We need 40,000 pistons a year, eight for each pipette. Each moves air in a Ø5 bore through a rubber seal on its lower end.

Zero is the bottom of the full bore, which is parallel up to 20.9 mm. The cylinder can rise 1 mm under load. A driving bar holds the piston's upper end: its 1.5 mm floor has a 3.2 mm slot, open at the front, and its upper face is at 28 mm at home. It travels from 2.3 mm below home to 15.7 mm above. Over this floor is a channel 2.3 mm high and 4.7 mm deep, already lined on top with a 1 mm rubber cushion, to be squeezed to 0.8 mm.

The seal is a closed EPDM cap. Its pocket is Ø3 and 1 mm deep, behind a neck Ø2.2 and 1.9 mm long; its lip reaches 1.8 mm below the pocket's floor. It drags with about 0.5 N.

Sample vapour, and 121 °C steam for 20 minutes.

PEI keeps its shape in 121 °C steam, and 40,000 a year suits a mould. The parting line runs along the piston, which does no harm: the closed seal covers the nose, so the line lies outside the air space.

The piston is 24 mm long. At the lowest point its seal stays 1.4 mm above the bore's bottom, or 0.4 mm with the cylinder raised. At the highest, the lip is still 1.2 mm inside the parallel bore.

The Ø3 nose fills the seal's pocket. Behind it a groove, Ø2.4 and 1.8 mm long, stretches the neck by 0.2 mm and squeezes it by 0.1 mm endwise, so the seal cannot shift. A Ø4.4 shoulder backs the seal and clears the bore by 0.3 mm a side.

The Ø3 shank passes the bar's slot. The head is Ø4.6 and 1.5 mm thick, which squeezes the cushion to 0.8 mm and removes end play. Before that only 1.3 mm is free, so a 0.3 mm chamfer leads the head in.

The model, in FreeCAD:

```python
"""Piston. Zero here is the end of its nose, which at home is 5.5 mm above the bottom of the full bore."""

import FreeCAD as App
import Part
from FreeCAD import Vector

PISTON_LENGTH = 24
PISTON_SHANK = 3
PISTON_HEAD = 4.6
SEAL_SEAT = (1, 2.8)
PISTON_NOSE = [(0, 0), (1.1, 0), (1.5, 0.5), (1.5, SEAL_SEAT[0])]
WALL = 1.5


def turned(*points):
    """A round body about Z from its (radius, height) outline."""
    outline = [Vector(r, 0, z) for r, z in points]
    profile = Part.Face(Part.makePolygon(outline + outline[:1]))
    return profile.revolve(Vector(0, 0, 0), Vector(0, 0, 1), 360)


(low, top), neck, shank, rim = SEAL_SEAT, PISTON_LENGTH - WALL, PISTON_SHANK / 2, PISTON_HEAD / 2
# the head's chamfer leads it under the cushion
piston = turned(*PISTON_NOSE, (1.2, low), (1.2, top), (2.2, top), (2.2, top + 1.2), (shank, top + 2), (shank, neck),
                (rim, neck), (rim, PISTON_LENGTH - 0.3), (rim - 0.3, PISTON_LENGTH), (0, PISTON_LENGTH))

result = piston
Part.show(result)
```
